- Carries the hollow pin on which a welding turntable turns, inside a tilting cradle.
- Datum: top face of the cradle's 20 mm deck, on the pin's axis; depths run downward.
- Upper bearing: cup 125 mm outside, its back at 43 mm depth. Lower bearing: cup 110 mm outside, its back at 214 mm. The backs face each other and must be reachable with a drift.
- Locknut, 80 mm, ends at 253.8 mm. A cap with a 3 mm spigot closes the bottom, with four M6 on 128 mm.
- A gear turns 8 mm above the datum. A V-ring for a 140 mm seat, 5 mm high, seals against it.
- Welded to the deck, and to 12 mm plates at 180 to 192 mm depth.
- Room: 148 mm between two side plates; a 50 mm cross pin passes with its axis 102 mm away.
- Loads: 33 kN radially at the upper bearing, 19 kN at the lower.
- Greased; grinding dust outside. 40 a year.

Both bearing seats belong in one piece, or the pin would run skew. I turn it from thick S355 tube, which can be welded to the deck and the lower plates.

The outside is 146 mm: 1 mm clear of each side plate and 4 mm clear of the cross pin. The body is 260 mm long, so the cap's spigot ends about 3 mm below the locknut. Above the deck a 140 mm land, 5 mm high, takes the V-ring and stays 3 mm under the gear.

Between the seats the bore is 100 mm, which leaves a 23 mm wall and a shoulder for the lower cup. Under the upper cup it opens to 114 mm for 40 mm. That clears the bearing's cage and still bares an edge of the cup for a drift. The cups get 0.04 mm of press.

The four M6 threads lie midway in the 18 mm wall at the bottom, and a grease hole enters between the bearings. Both seats are left with stock and finished in line after welding and stress relief.

The part in CadQuery (millimetres):

```python
"""King pin housing. z runs up from its bottom end, 260 below the deck's top face, and +x points away from the cross pin.
The constants that end in _Z are heights above the floor."""

import math
import cadquery as cq

DECK_Z, DECK_T = 884, 20
HOUSING_D, HOUSING_BORE, HOUSING_L = 146, 100, 260
UPPER_ABUTMENT, ABUTMENT_L = 114, 40  # clears the cage, and leaves a ledge of the cup for a drift
V_RING_D = 140
V_RING_SEAT = 5
UPPER_BEARING = dict(bore=80, od=125, t=29, b=29, cw=22, roller=10.6, n=26, angle=15.75, lean=14.25, apex=-183.2, s=203)  # 32016 X
LOWER_BEARING = dict(bore=60, od=110, t=23.75, b=22, cw=19, roller=11.8, n=19, angle=14.93, lean=13.13, apex=-170.2, s=187.2)  # 30212
SHOULDER_Z = 890
LOWER_CUP_Z = 690
CUP_FIT = 0.04
CAP_PCD = 128
DECK_TOP = DECK_Z + DECK_T
HOUSING_Z = DECK_TOP - HOUSING_L
UPPER_CUP_Z = SHOULDER_Z - UPPER_BEARING["t"]
COARSE = {3: 0.5, 4: 0.7, 5: 0.8, 6: 1, 8: 1.25, 10: 1.5, 12: 1.75, 16: 2, 20: 2.5, 30: 3.5}


def tan(a):
    return math.tan(math.radians(a))


def tapped(d, depth):
    """A blind thread going up from the origin, with the tap drill three pitches deeper."""
    core, drilled = d - COARSE[d], depth + 3 * COARSE[d]
    return (
        cq.Workplane("XZ")
        .polyline([
            (0, 0),
            (d / 2, 0),
            (d / 2, depth),
            (core / 2, depth),
            (core / 2, drilled),
            (0, drilled + core / 2 / tan(59)),
        ])
        .close()
        .revolve(360, (0, 0, 0), (0, 1, 0))
    )


def steps(z, *lands, edge=0.5, inside=False):
    """The outline (r, z) of a turned face from z up through lands (diameter, z of its end), with the standing edges chamfered."""
    way = 1 if inside else -1
    radii = [None, *(d / 2 for d, _ in lands), None]
    points = []
    for k, (d, end) in enumerate(lands, 1):
        r = d / 2
        low, high = (other is None or way * (other - r) > edge for other in (radii[k - 1], radii[k + 1]))
        points += [(r + way * edge, z), (r, z + edge)] if low else [(r, z)]
        points += [(r, end - edge), (r + way * edge, end)] if high else [(r, end)]
        z = end
    return points


HOUSING_TOP = HOUSING_L + V_RING_SEAT
CUP_SEATS = [(LOWER_BEARING["od"] - CUP_FIT, 0, LOWER_CUP_Z - HOUSING_Z), (UPPER_BEARING["od"] - CUP_FIT, UPPER_CUP_Z - HOUSING_Z, HOUSING_TOP)]  # diameter, from, to
OUTSIDE = steps(0, (HOUSING_D, HOUSING_L), (V_RING_D, HOUSING_TOP), edge=1)
INSIDE = steps(0, (CUP_SEATS[0][0], CUP_SEATS[0][2]), (HOUSING_BORE, CUP_SEATS[1][1] - ABUTMENT_L), (UPPER_ABUTMENT, CUP_SEATS[1][1]), (CUP_SEATS[1][0], HOUSING_TOP), edge=1, inside=True)
HOUSING_NIPPLE, CAP_TAP = 140, 12

cap_thread = tapped(6, CAP_TAP).val()
cap_threads = (
    cq.Workplane("XY")
    .polarArray(CAP_PCD / 2, 45, 360, 4)
    .eachpoint(lambda loc: cap_thread.moved(loc))
)
nipple_hole = cq.Workplane("YZ", origin=(0, 0, HOUSING_NIPPLE)).circle(3).extrude(HOUSING_D)

housing = (
    cq.Workplane("XZ")
    .polyline(OUTSIDE + INSIDE[::-1])
    .close()
    .revolve(360, (0, 0, 0), (0, 1, 0))
    .cut(cap_threads)
    .cut(nipple_hole)
)

result = housing
```
